The whole weight of a grill's meat stack, 400 N, stands and turns on this small footstep bearing at 1.5 rpm. The spit's end is a ball of 3 mm radius that runs into a cone of 32° included angle, and the spit may lean by up to 9°. One cook lowers the heavy spit into place and can't see the point well. Underneath is a 25 mm square steel sleeve with 2.5 mm corner radii, to which the part is fixed for good. A clamp screw in the sleeve's side pulls it over, so the spit's axis lies 0.5 mm off the sleeve's middle, away from the screw. Fat drips on it all day, and it has to be wiped clean in place. 1,500 are needed a year.

An open 90° cone does the finding, the bearing and the cleaning in one. Its mouth is 18 mm wide, so the point can land up to 8.4 mm off and still slide to the middle; any nearer the rim's edge, a friction of 0.2 can hold the ball there. With the spit leaned by 9°, its flank is 25° from upright, well clear of the cone's 45°.

The ball touches on a ring of 2.1 mm radius. At a friction of 0.2 that costs 0.2 × 400/sin 45° × 0.0021 = 0.24 N m, little enough to do without a bush or a ball bearing, which fat and washing would spoil. The fat itself greases the cone; wear is to be tested.

I turn it from stainless 304 bar, 24 mm across and 12 mm high, with 3 mm of metal under the cone. The foot narrows to 17 mm. Centred on the spit's axis, it leaves 1 mm of the sleeve's 20 mm flat for a weld on the side away from the clamp screw, and 2 mm on the other.

The model, in CadQuery:

```python
"""Cup. An open cone, which leads the point to its middle and wipes clean; the fat greases it."""

import cadquery as cq

CUP_D, CUP_FOOT_D, CUP_H, CUP_MOUTH = 24, 17, 12, 18
profile = [(0, 0), (CUP_FOOT_D / 2, 0), (CUP_FOOT_D / 2, 3), (CUP_D / 2, CUP_H - 2), (CUP_D / 2, CUP_H), (CUP_MOUTH / 2, CUP_H), (0, CUP_H - CUP_MOUTH / 2)]

result = cq.Workplane("XZ").polyline(profile).close().revolve(360, (0, 0, 0), (0, 1, 0))
```
